Two equal links run along the upper arm of a desktop robot. One drives the forearm, the other keeps the tool level. Both must copy the arm's length exactly.

- Pivot centres 200 mm apart.
- At each end two flanged bearings, 6 × 10 × 3 mm with a 0.6 mm flange, sit back to back with their flanges outside. The pins allow 6.45 mm over both flanges.
- The neighbouring plates are 7.4 mm apart.
- At the closest, a turning boss of 17 mm diameter has its axis 15.5 mm beside the line of the pivots, 35 mm from one end.
- There a polyurethane buffer of 25 mm diameter on the upper arm begins to stop the driving link, on its edge, 28 mm from the other end. With the arm folded it does so near the middle. It pushes with up to 105 N (the drive's 3.6 N m at a lever of 34.7 mm).
- Load: 225 N push or pull, and about 300 N pull as a shock (estimate).
- 2,000 a year.

The pins decide the thickness: 6.45 mm less two flanges leaves 5.25 mm, which is 5 mm sheet and 0.25 mm for its tolerance. The two bearing bodies take 4.8 mm of the 5 mm, so they fit without touching.

Flat 5 mm aluminium 6061 can be laser-cut at this volume without tools. The cut is not round or exact enough for bearings, so both seats are reamed in one set-up. That gives every link the same 200 mm.

The shank is 10 mm wide and passes the boss with 2 mm to spare, which is also the most that the buffer may give. It could buckle sideways, across its 5 mm: π² × 69,000 × 104 / 200² = 1,770 N, nearly eight times the push. A pull of 300 N on 50 mm² is only 6 MPa. The buffer loads the shank more: 105 N at the middle bends it across its 10 mm with 105 × 200 / 4 = 5,250 N mm, and on 5 × 10² / 6 = 83 mm³ that is 63 MPa, about a quarter of the 240 MPa at which 6061-T6 yields.

The eyes have 12 mm radius, which leaves 7 mm of metal round each bearing, and they run into the shank with 12 mm fillets.

The model, in build123d:

```python
"""Long rod. Push rod and rear level link."""

from build123d import *

UPPER_ARM = 200
LEAD = 0.3  # lead-in chamfer
SLIP = 0.01
LINK_T = 5
PIVOT_OD = 10
PIVOT_SEAT = PIVOT_OD - SLIP  # N7
EYE_R, ROD_W = 12, 10


def at(points, z, facing=1):
    """Places for holes that enter a face at z, which looks up (1) or down (-1)."""
    return Locations(*[Plane((*p, z), z_dir=(0, 0, facing)) for p in points])


def seat(d):
    """A reamed through hole with its lead-in."""
    CounterSinkHole(d / 2, d / 2 + LEAD, counter_sink_angle=90)


def rod_outline(length):
    with BuildSketch() as outline:
        with Locations((0, 0), (length, 0)):
            Circle(EYE_R)
        Rectangle(length, ROD_W, align=(Align.MIN, Align.CENTER))
        fillet(outline.vertices().filter_by(lambda v: abs(abs(v.Y) - ROD_W / 2) < 0.01), EYE_R)
    return outline.face()


length = UPPER_ARM

with BuildPart() as rod:
    extrude(rod_outline(length), LINK_T)
    with at([(0, 0), (length, 0)], LINK_T):
        seat(PIVOT_SEAT)

result = rod.part
```
